- Joins the forearm tube of a small teaching arm to its elbow pivot.
- Datum: the elbow axis where the forearm's centreline meets it at right angles.
- Rear: the upper arm's 38 mm round eye rubs on a face 7 mm from the forearm line.
- Front: a 31.75 mm washer seats 7 mm from that line. Under it is the pivot's head, 14 mm across, 10 over two flats square to its cross hole, 2 thick. The journal is 8 mm.
- The 8.5 mm tube, closed by a threaded plug, points at the elbow axis. The plug's end face must rest 7 mm from the axis.
- An M4 × 35 pan-head screw with 1.3 mm of washers under its head enters opposite the tube, crosses the pivot and pulls the plug in. It needs 7 mm of thread.
- The hub must pass over a surface 20 mm from the axis.
- Torque through the tube: 0.32 N m.
- Dry indoor air; 10 a year.

Faces 7 mm either side of the forearm line make this a disc 14 mm thick. At 38 mm across it matches the arm's eye and passes the surface 20 mm away. The screw's head, 3.1 mm high, stands 22.9 mm from the axis and can catch there, so it must be turned aside before the hub passes. It is routed from oak board, then drilled from the rim.

The tube's socket is 8.6 mm wide, a push fit, and 12 mm deep. At 0.32 N m the tube presses on it with 6 × 320 / (8.6 × 12²) = 1.6 MPa, where oak bears about 7. The walls beside the socket are 2.7 mm thick. They are the hub's weak place, which is why the elbow's torque has to stay limited.

The socket's floor leaves 2.9 mm of wood to the 8.2 mm pivot bore. A pocket 2.3 mm deep takes the pivot's head and sets the angle of its cross hole. With a spot face of 0.5 mm on the rim, the screw reaches 8.2 mm into the plug.

CAD program (CadQuery, mm):

```python
"""Elbow hub."""

import cadquery as cq

EASE = 1
LEAD_IN = 0.5
HUB_D, HUB_T = 38, 14
FAST_BORE = 8.2
SOCKET_FLOOR = 7                                 # from the pivot's axis
TUBE_SOCKET = 8.6
POCKET_L, POCKET_H = 15, 2.3                     # for a pivot's head, under the fender washer
SPOT_D, SPOT_H = 9.525, 0.5                      # seat of a draw screw's washer
SCREW_HOLE = 4.5                                 # the draw screw's, in wood and pivot
HEAD_AF = 10
KEY_PLAY = 0.05
SLOT_R = 1.75                                    # corners of the head's pocket


def half_section(points):
    """The section of a turned piece, from (radius, z) corners."""
    return cq.Workplane("XZ").polyline(points).close()


def bore_section(d, z0, z1, lead=LEAD_IN):
    """The section of a through bore with a lead-in at both mouths."""
    r = d / 2
    return half_section([(0, z0), (r + lead, z0), (r, z0 + lead), (r, z1 - lead), (r + lead, z1), (0, z1)])


thickness = HUB_T
crown = HUB_D / 2
socket_r = TUBE_SOCKET / 2

pocket = (
    cq.Workplane("XY", origin=(0, 0, -thickness / 2))
    .rect(POCKET_L, HEAD_AF + KEY_PLAY)
    .extrude(POCKET_H)
    .edges("|Z")
    .fillet(SLOT_R)
)
bore = bore_section(FAST_BORE, POCKET_H - thickness / 2, thickness / 2).revolve(360, (0, 0, 0), (0, 1, 0))
screw_hole = cq.Workplane("XZ").circle(SCREW_HOLE / 2).extrude(crown, both=True)
socket = (
    cq.Workplane("XY")
    .polyline([
        (0, -SOCKET_FLOOR),
        (socket_r, -SOCKET_FLOOR),
        (socket_r, LEAD_IN - crown),
        (socket_r + 2 * LEAD_IN, -crown - LEAD_IN),
        (0, -crown - LEAD_IN),
    ])
    .close()
    .revolve(360, (0, 0, 0), (0, 1, 0))
)
spot = cq.Workplane("XZ", origin=(0, crown - SPOT_H, 0)).circle(SPOT_D / 2).extrude(-2 * SPOT_H)

head = (
    cq.Workplane("XY")
    .circle(crown)
    .extrude(thickness / 2, both=True)
    .edges("%CIRCLE")
    .fillet(EASE)
    .cut(pocket)
    .faces("<Z")
    .edges(cq.selectors.BoxSelector(
        (-POCKET_L, -HEAD_AF, -thickness / 2 - 1),
        (POCKET_L, HEAD_AF, -thickness / 2 + 1),
        boundingbox=True,
    ))
    .chamfer(LEAD_IN)
    .cut(bore)
    .cut(screw_hole)
    .cut(socket)
    .cut(spot)
)

result = head
```
